The last gear of a small gearmotor turns its screw shaft and passes the screw's upward pull, up to 1,204 N, to a thrust shim 12 mm across. Heights run from the shaft shoulder that it rests on: the shaft offers an 8.52 mm land up to 3.1 mm and a straight knurl with 8.58 mm crests from 3.4 to 7.4 mm, and the shim lies at 7.5 mm. A 14-tooth pinion, module 0.6, 20°, shifted +0.3, drives it at 13.8 mm centres between 4.25 and 7.5 mm, with 2.35 N·m at this gear as the worst torque; below the pinion, from 1.85 to 4.25 mm, a wheel 13.7 mm across turns on the same axis as the pinion. Greased, 100,000 a year.

The centres leave 9.6 mm of pitch radius, so this gear has 32 teeth, shifted −0.3 to match its pinion. At 2.35 N·m they carry 245 N. On a 3 mm face that is 475 × √(245 / (3 × 8.4) × 1.44), about 1,780 MPa on the flanks, which calls for case-hardened steel.

Three millimetres of face alone would sit poorly on the shaft, so a hub runs 4.5 mm down to the shoulder and holds the gear square. The wheel beside it comes within 6.95 mm of the shaft axis. The hub is 13 mm across and clears it by about 0.4 mm.

Metal injection moulding gives teeth and hub in one shot at this volume. The hub tapers slightly for release and meets the teeth in a 0.6 mm radius. After hardening, the bore is ground to 8.5 mm, so that land and knurl both press in as intended. The flat upper face runs against the shim.

The model, in CadQuery:

```python
"""Output gear. Its hub is pressed onto the shaft's land, against the shoulder."""

import math
import cadquery as cq

draft_out = 0.7
lead_in = 0.3

module, teeth, shift = 0.6, 32, -0.3
pitch_r = module * teeth / 2
tip_r = pitch_r + module * (1 + shift)
root_r = tip_r - 2.25 * module

pressure_angle, backlash, tooth_chamfer = 20, 0.03, 0.15  # backlash of each gear
face = 3
wheel_bore = 8.5
gear_hub_d, gear_hub_length, gear_hub_r = 13, 4.5, 0.6  # holds the output gear square


def slope(degrees):
    return math.tan(math.radians(degrees))


def polar(r, degrees):
    return r * math.cos(math.radians(degrees)), r * math.sin(math.radians(degrees))


def tooth_gap(length):
    """The involute gap of the gear on +x."""
    alpha = math.radians(pressure_angle)
    base_r = pitch_r * math.cos(alpha)
    width = module * (math.pi / 2 - 2 * shift * math.tan(alpha)) + backlash

    def half_angle(r):
        roll = math.acos(min(base_r / r, 1))
        return math.degrees(width / 2 / pitch_r + math.tan(roll) - roll - math.tan(alpha) + alpha)

    low, high = root_r + 0.25 * module, tip_r + 0.1 * module
    radii = [low + (high - low) * k / 6 for k in range(7)]
    left = [polar(r, half_angle(r)) for r in radii]
    right = [polar(r, -half_angle(r)) for r in radii]
    return (
        cq.Workplane("XY")
        .moveTo(*left[0])
        .spline(left[1:], includeCurrent=True)
        .threePointArc((high, 0), right[-1])
        .spline(right[-2::-1], includeCurrent=True)
        .threePointArc((root_r, 0), left[0])
        .close()
        .extrude(length)
    )


output_gear_length = gear_hub_length + face

hub, bore = gear_hub_d / 2, wheel_bore / 2
hub_end = hub - gear_hub_length * slope(draft_out)
outside = [
    (hub_end - tooth_chamfer, 0),
    (hub_end, tooth_chamfer),
    (hub, gear_hub_length),
    (tip_r - tooth_chamfer, gear_hub_length),
    (tip_r, gear_hub_length + tooth_chamfer),
    (tip_r, output_gear_length),
]
bored = [
    (bore + lead_in, output_gear_length),
    (bore, output_gear_length - lead_in),
    (bore, lead_in),
    (bore + lead_in, 0),
]

gap = tooth_gap(output_gear_length).val()
gaps = cq.Workplane("XY").polarArray(0, 0, 360, teeth).eachpoint(lambda loc: gap.moved(loc))

gear = (
    cq.Workplane("XZ")
    .polyline(outside + bored)
    .close()
    .revolve(360, (0, 0), (0, 1))
    .edges("%CIRCLE")
    .filter(lambda e: abs(e.radius() - hub) < 1e-3)
    .fillet(gear_hub_r)
    .cut(gaps)
)

result = gear
```
